- Middle rib of an aileron or elevator. It brings the servo's force into the surface and forms its central hinge.
- Datum: hinge axis, a fixed 3 mm rod.
- The surface's skins leave a wedge inside: a nose of 9.5 mm radius about the axis, and flanks that close at 8.3 degrees each and meet 66 mm behind. The surface's outer edge is 72 mm behind.
- Both skins have a notch 12 mm wide, from the nose to 7 mm behind the axis.
- A fixed lug, 4 mm wide, holds the rod in the middle. Its eye is 8 mm across, and its web, 5 mm high, runs forward. This lug alone locates the surface sideways.
- The servo's arm is 28 mm long, and the surface must follow it one to one, up to 25 degrees each way. The pushrod lies below and ends in an M3 ball joint.
- Servo peak: 3.2 N m.
- 120 a year, for outdoor use.

One to one means a 28 mm lever on this side too. I grow it in one piece with the rib, so there is no joint between lever and rib. Lever, fork and wedge together would need a tool with slides; sintered PA12 needs none.

The peak force is 3.2 N m / 28 mm = 114 N. Where the lever leaves the rib it is 11.7 mm deep and 5 mm thick, with 18.7 mm of lever: 2.1 N m over 115 mm³, or 19 MPa. The nylon bears about 45.

The rib is 22 mm wide, so 5 mm on each side of the notch bonds to the skins, over 0.15 mm of glue. A slot of 4.5 mm takes the lug with a quarter of a millimetre on each side, which sets the surface's place along the span. It opens forward in a V, wide enough for the web at 25 degrees. The bore for the rod is 3.25 mm, and a 7 mm hole crosses the tail.

CAD program (build123d, mm):

```python
"""Horn rib."""

import math
from build123d import *

BOND = 0.15  # a glue line
SURFACE_SKIN = 1.0
SURFACE_CHORD = 72
SURFACE_NOSE = 10.5
HINGE_BORE = 3.25
LUG = 4
HORN_RIB = 11
ARM = 28
HORN = 5
RIGHT = (1, 0, 0)


def aim(point, z_dir, x_dir=None):
    return Plane(point, x_dir=x_dir, z_dir=z_dir).location


def wedge_plan(chord, inset=0.0):
    """A control surface's section in y and z: a round nose about the hinge and straight flanks."""
    angle = math.asin((SURFACE_NOSE - BOND) / chord)
    radius = SURFACE_NOSE - inset
    tail = (radius - (0.5 if inset else BOND)) / math.sin(angle)
    touch, edge = (-radius * math.sin(angle), radius * math.cos(angle)), (radius - tail * math.sin(angle)) / math.cos(angle)
    with BuildSketch(Plane.YZ) as plan:
        with BuildLine():
            ThreePointArc(touch, (radius, 0), (touch[0], -touch[1]))
            Polyline((touch[0], -touch[1]), (-tail, -edge), (-tail, edge), touch)
        make_face()
    return plan.sketch


def horn():
    with BuildPart() as lever:
        with BuildSketch(Plane.YZ):
            with Locations((0, -ARM)):
                Circle(4.5)
            Polygon((4.5, -ARM), (5.5, -7), (-6.6, -7), (-4.5, -ARM), align=None)
            with Locations((0, -ARM)):
                Circle(1.55, mode=Mode.SUBTRACT)
        extrude(amount=HORN / 2, both=True)
    return lever.part


def surface_rib(half):
    with BuildPart() as rib:
        extrude(wedge_plan(SURFACE_CHORD, SURFACE_SKIN + BOND), half, both=True)
        with Locations(aim((0, 0, 0), RIGHT)):
            Hole(HINGE_BORE / 2)
    return rib.part


with BuildPart() as rib:
    add(surface_rib(HORN_RIB))
    add(horn())
    with BuildSketch(Plane.YZ):  # room for the middle hinge
        Circle(4.6)
        Polygon((0, 4.6), (0, -4.6), (14, -16), (14, 16), align=None)
    extrude(amount=LUG / 2 + 0.25, both=True, mode=Mode.SUBTRACT)
    with Locations(aim((0, -24, 0), RIGHT)):
        Hole(3.5)

result = rib.part
```
